- Rear fairing of an underwater thruster: slows the jet, closes the duct's outer shape and holds the rear bearing.
- 150 a year, in sea water at 0 to 30 °C.
- Datum: duct axis, z = 0 on the bearing's flange, z downstream.
- Fits a housing of 180 mm bore and 185 mm outside, whose end face is at z = 9.5.
- Upstream bore 117 mm, carrying 87 l/s. The jet should leave at 7 m/s or less.
- Fastened over six steel bushes, 6 mm across and 17 mm long with a 9 x 1.5 mm foot at z = 0, on a 165 mm circle at 0, 54, 126, 180, 234 and 306°. The M4 heads are 7 mm across.
- A 3 mm dowel at 90° on the same circle projects 4 mm.
- Must end before z = 38, weigh little and pull off by hand. Allow 608 N outward when running astern.

The jet speed sets the exit: 87 l/s through 128 mm is 6.8 m/s. The bore stays at 117 mm for the first few millimetres, then opens at about 10.6° a side to the end at z = 33.5. A tank test must show whether the flow stays attached at that angle.

Outside, the ring starts at the housing's 185 mm and rounds at once into a boat tail. The screws lie under this steep flank, so their 8.5 mm counterbores run out through it as open scallops, which also drain.

I turn the ring from acetal and mill pockets from the bearing's side in three steps, 12 to 23 mm deep. The 179 mm spigot has 1 mm of room for swelling. Bushes in 5.94 mm holes carry the screw preload, and 12 mm ribs support them.

The model, in build123d:

```python
"""Outlet ring."""

from itertools import pairwise
from math import cos, radians, sin
from build123d import *

DUCT_D, BORE_D, DUCT_L = 185, 117, 150
HOUSING_L, INLET_L = 100, 26  # lengths along the flow
OUTLET_L = DUCT_L - HOUSING_L - INLET_L
LEAD_IN, EDGE = 0.5, 0.3
SLIP = 0.1
PLASTIC_SLIP = 0.2
PLASTIC_PRESS = 0.06
TOP = 90
SEAT_D = 180
ROOM_L = 57
END_RING_L = 10
DOWEL_IN = 6
RING_PCD = 165
RING_CBORE_D = 8.5
RING_ANGLES = (0, 54, 126, 180, 234, 306)
TAIL_D, TAIL_LAND, TAIL_R, TAIL_BLEND_R, HAUNCH_L, HAUNCH_R, THROAT_L, THROAT_R = 128, 5, 2.5, 5, 16, 14, 4, 15  # outlet's section
OUTLET_SCREW_L = 25
RING_THREAD = 6
BUSH_D = 6
BUSH_FOOT_D = 9
BUSH_FOOT_T = 1.5
SPIGOT_PLAY, RING_DOWEL_CLEAR = 1, 3.6  # room for the acetal to grow with water and warmth, so that the rings come off by hand
OUTLET_POCKETS = ((126, 174, 12), (130, 173, 18), (133, 157, 23))
POCKET_RIB = 12
POCKET_R = 5.5
FLANGE_T = 2
SPIGOT_L = (HOUSING_L - ROOM_L) / 2 - END_RING_L - FLANGE_T


def polar(r, angle, z=0):
    return Vector(r * cos(radians(angle)), r * sin(radians(angle)), z)


def half_section(*corners):
    """Half section of a turned piece. A corner is (diameter, z), then a chamfer (positive) or a radius (negative)."""
    with BuildSketch(Plane.XZ) as section:
        Polygon(*[(d / 2, z) for d, z, *_ in corners], align=None)
        for d, z, size in (corner for corner in corners if len(corner) == 3):
            corner = section.vertices().sort_by_distance((d / 2, z))[0]
            if size > 0:
                chamfer(corner, size)
            else:
                fillet(corner, -size)
    return section.sketch


def sector(inner_d, outer_d, middle, arc):
    with BuildSketch() as sketch:
        with BuildLine():
            inner = CenterArc((0, 0), inner_d / 2, middle - arc / 2, arc)
            outer = CenterArc((0, 0), outer_d / 2, middle - arc / 2, arc)
            Line(inner @ 0, outer @ 0)
            Line(inner @ 1, outer @ 1)
        make_face()
    return sketch.sketch


def outlet_section():
    """A diffuser inside a boat tail."""
    spigot, end = SEAT_D - SPIGOT_PLAY, SPIGOT_L + OUTLET_L
    return half_section((BORE_D, 0, EDGE), (spigot, 0, LEAD_IN), (spigot, SPIGOT_L + SLIP), (DUCT_D, SPIGOT_L + SLIP, EDGE), (DUCT_D, end - HAUNCH_L, -HAUNCH_R),
                        (TAIL_D + 2 * TAIL_LAND, end, -TAIL_BLEND_R), (TAIL_D, end, -TAIL_R), (BORE_D, THROAT_L, -THROAT_R))


def pocket_arcs():
    """Start and sweep of each pocket, between the ribs that carry screws and dowel."""
    return [(a, b - a) for a, b in pairwise(sorted((*RING_ANGLES, TOP, 360)))]


def pocket_outline(inner_d, outer_d, arc, inset=0):
    with BuildSketch() as outline:
        add(sector(inner_d + 2 * inset, outer_d - 2 * inset, arc / 2, arc))
        with Locations(Rot(Z=0), Rot(Z=arc)):
            Rectangle(DUCT_D, POCKET_RIB + 2 * inset, align=(Align.MIN, Align.CENTER), mode=Mode.SUBTRACT)
        fillet(outline.vertices(), POCKET_R - inset)
    return outline.sketch


def screw_seat(screw_length):
    return screw_length - RING_THREAD - FLANGE_T


section = outlet_section()
pockets = OUTLET_POCKETS
screw_length = OUTLET_SCREW_L
scalloped = True

with BuildPart() as ring:
    revolve(section, Axis.Z)
    for inner_d, outer_d, depth in pockets:
        extrude([pocket_outline(inner_d, outer_d, arc).face().rotate(Axis.Z, start) for start, arc in pocket_arcs()], depth, dir=(0, 0, 1), mode=Mode.SUBTRACT)
    with Locations(*[polar(RING_PCD / 2, angle, screw_seat(screw_length)) for angle in RING_ANGLES]):
        CounterBoreHole((BUSH_D - PLASTIC_PRESS) / 2, RING_CBORE_D / 2, 0)
    with Locations(*[polar(RING_PCD / 2, angle) for angle in RING_ANGLES]):
        Hole((BUSH_FOOT_D + PLASTIC_SLIP) / 2, BUSH_FOOT_T)
    if scalloped:  # the counterbores run out through the steep flank
        with Locations(*[Location(polar(RING_PCD / 2, angle, screw_seat(screw_length)), angle) for angle in RING_ANGLES]):
            Box(DUCT_D - RING_PCD, RING_CBORE_D, OUTLET_L, align=(Align.MIN, Align.CENTER, Align.MIN), mode=Mode.SUBTRACT)
    with Locations(polar(RING_PCD / 2, TOP)):
        Hole(RING_DOWEL_CLEAR / 2, DOWEL_IN)

result = ring.part
```
